The weeds go into a wire basket on the robot's side. Design the hoop that goes round it; there are two, one 69 mm above the other, so ten a year.

Datum: the basket's centre. Upright wires of 2.5 mm stand against the hoop's inside and are welded to it. Their outer faces lie at ±113 mm along the length and ±85.5 mm across. On the long sides they stand every 23 mm out to ±92 mm, on the short sides every 26 mm out to ±65 mm. A flat steel plate, 145 mm wide and centred, is welded to the outside of one short side and holds the whole basket.

The load is 25 N of wet weeds, up to 75 N on bumps, hanging 117 mm from that plate. It lives in rain and plant sap, and hands reach over it.

Wet weeds and welding point to stainless 304 wire, bent round and closed on itself. The uprights fix the inside at 226 x 171 mm. With 4 mm wire the centreline is 230 x 175 mm.

The corner radius is 14 mm. That leaves 147 mm straight on the short side, just enough for the 145 mm plate to lie flat, and keeps every upright on a straight run.

The two hoops work as a pair. On a bump 75 N × 117 mm / 69 mm = 127 N pulls on one and pushes on the other, 64 N in each long side. Over 12.6 mm² that is 5 MPa. The bump also bends the hoops where they leave the plate, with 75 N / 4 = 19 N in each long side. The thinner uprights tie the two hoops together only softly, which makes the lever about √((4 / 2.5)⁴ × 69 × 23 / 6) = 42 mm. On the wire's 6.3 mm³ that is 19 N × 42 mm / 6.3 mm³ = 127 MPa, against the 205 MPa at which soft 304 yields. So the 4 mm is there for bending first, and it also serves for knocks and for welding.

The ends meet in the middle of a long side with a 0.4 mm gap and are butt-welded, so no sharp end is left for a hand. That side's middle upright stands right on this joint, so the weld must be ground flush all round before the uprights are welded on.

The part in FreeCAD (millimetres):

```python
"""Basket hoop."""

import math

import FreeCAD as App
import Part
from FreeCAD import Vector

BASKET_X = (130, 360)
BASKET_Y = (15, 190)
BASKET_CORNER = 14
HOOP_D = 4


def span(pair):
    return pair[1] - pair[0]


def wire(d, corners, radius):
    points = [Vector(px, py, 0) for px, py in corners]
    edges = []
    start = points[0]
    # every bend is a right angle
    for before, corner, after in zip(points, points[1:], points[2:]):
        back = (before - corner).normalize()
        ahead = (after - corner).normalize()
        bend_start = corner + back * radius
        bend_mid = corner + (back + ahead) * (radius * (1 - math.sqrt(0.5)))
        bend_end = corner + ahead * radius
        edges.append(Part.LineSegment(start, bend_start).toShape())
        edges.append(Part.Arc(bend_start, bend_mid, bend_end).toShape())
        start = bend_end
    edges.append(Part.LineSegment(start, points[-1]).toShape())
    path = Part.Wire(edges)

    profile = Part.Wire(Part.Circle(points[0], points[1] - points[0], d / 2).toShape())
    return path.makePipeShell([profile], True, False)


HOOP_GAP = 0.4  # butt-welded

x, y = span(BASKET_X) / 2, span(BASKET_Y) / 2

result = wire(HOOP_D, [(HOOP_GAP / 2, y), (x, y), (x, -y), (-x, -y), (-x, y), (-HOOP_GAP / 2, y)], BASKET_CORNER)
Part.show(result)
```
